A warehouse robot presses each drive wheel to the floor with a sprung swinging arm. This part is the arm's main member. Sizes are from the axle, x to the rear and z up.

- Gearmotor: 60 mm pilot at the axle; four M6 screws on a 90 mm circle, the first 35 degrees above +x.
- Pivot: a 40 mm tube, welded in at x = 125, z = 0. Swing is 4.5 degrees each way.
- Heel plate: welded on at z = 47, from x = 161 to 241. Below it stands a 38 mm spring at x = 225.
- Front rubber stop: 25 mm across at x = -100, top at z = -48.6; it must end the downward swing.
- Chassis: floor at z = -63.6; a 16 mm bar at x = 125 reaches z = -38.6.
- Loads: in hard braking 940 N upward and 470 N rearward where the wheel meets the floor, 33 mm outboard; 620 N from the spring; 70 N m peak drive torque.
- 400 a year, for left and right.

All the interfaces lie in one upright plane, so a flat plate can join them. I laser cut it from 9.5 mm S355. It has no handed features, and one profile serves both sides.

The spring's moment at the pivot is 620 × 0.1 = 62 N m. The section there is 79 mm deep less a 40 mm hole that sits 7.5 mm below its middle, about 6,300 mm³, which gives 10 MPa. Braking acts 33 mm outboard and bends the plate sideways: 470 × 33 / 590 mm³ = 26 MPa. The 940 N twists it as well, with 940 × 33 = 31 N m. Even if the 27 mm of plate above the hole took that alone, the shear would be 31,000 / (0.26 × 27 × 9.5²) = 49 MPa. Together that is √((10 + 26)² + 3 × 49²) = 92 MPa, still low for S355.

The lower edge arches to z = -32 over the chassis bar, and the toe is cut so that it meets the rubber at 4.5 degrees. The cheek round the gearmotor reaches z = -48 and still clears the chassis floor by about 2 mm at that point. The tail ends at x = 200, 6 mm short of the spring.

The pilot is cut undersize and bored to 60 mm after the pivot tube and heel plate are welded on, as welding heat would move a finished bore. The screw holes are drilled then too.

The model, in CadQuery:

```python
"""Wheel carrier. The arm's beam; the same piece serves left and right.

It is drawn lying flat, with the axle at the origin: X is to the rear, Y is up (the brief's z) and Z runs through the plate.
AXLE_Z, BASE_TOP, BEAM_TOP, CHEEK_FOOT, BEAM_ARCH and SPRING_TOP are heights above the ground, which is 90 below the axle.
PIVOT_Y, TOE_Y and the small y in the functions are distances to the rear, along X.
"""

import math
import cadquery as cq

T6 = 6.35
T10 = 9.53
CLEAR = {3: 3.4, 4: 4.5, 5: 5.5, 6: 6.6, 8: 9}
FLOOR_GAP = 20
BASE_TOP = FLOOR_GAP + T6
PIVOT_Y = 125
WHEEL_D = 180
AXLE_Z = WHEEL_D / 2
ROCK, MOTOR_TILT = 4.5, 10  # 4.5 degrees each way follow 10 mm of unevenness
BEAM_TOP = 137
BEAM_END = 200
CHEEK_HALF = 45
CHEEK_FOOT = 42
BEAM_ARCH = 58
TOE_Y = -100
BUFFER_D = 25
BUFFER_H = 15
SPRING_FITTED = 77
SPRING_TOP = BASE_TOP + SPRING_FITTED
PIVOT_BOSS_D = 40
WELD_FIT = 0.2
LUG_R = 24
CASE_PILOT = 60
CASE_PCD = 90


def ring_of(diameter, count, start=0.0):
    """The places of a bolt circle."""
    turns = [math.radians(start + 360 * k / count) for k in range(count)]
    return [(diameter / 2 * math.cos(t), diameter / 2 * math.sin(t)) for t in turns]


CHEEK_SCREWS = ring_of(CASE_PCD, 4, 45 - MOTOR_TILT)


def over_buffer(y, width):
    """The height above the ground of a face of that width at y, which meets a rubber stop at the end of the swing."""
    swing = math.radians(ROCK)
    return AXLE_Z + (BASE_TOP + BUFFER_H - AXLE_Z) / math.cos(swing) + (abs(y - PIVOT_Y) + width / 2) * math.tan(swing)


def beam_outline():
    """The arm from the side, about the axle: toe, cheek, arch over the chassis bar, and the tail under the heel plate."""
    tip, toe = TOE_Y - BUFFER_D / 2, over_buffer(TOE_Y, BUFFER_D)
    below = [(tip, toe), (tip + BUFFER_D, toe), (-CHEEK_HALF, CHEEK_FOOT), (CHEEK_HALF, CHEEK_FOOT), (PIVOT_Y - LUG_R, BEAM_ARCH), (PIVOT_Y + LUG_R, BEAM_ARCH), (BEAM_END, SPRING_TOP)]
    above = [(BEAM_END, BEAM_TOP), (-CHEEK_HALF, BEAM_TOP), (tip, toe + BUFFER_H)]
    return cq.Workplane("XY").polyline([(y, z - AXLE_Z) for y, z in below + above]).close()


carrier = (
    beam_outline()
    .extrude(T10)
    .edges(cq.selectors.NearestToPointSelector((-CHEEK_HALF, BEAM_TOP - AXLE_Z, T10 / 2)))
    .fillet(LUG_R)
    .faces(">Z")
    .workplane(origin=(0, 0, 0))
    .hole(CASE_PILOT)
    .pushPoints(CHEEK_SCREWS)
    .hole(CLEAR[6])
    .pushPoints([(PIVOT_Y, 0)])
    .hole(PIVOT_BOSS_D + WELD_FIT)
)

result = carrier
```
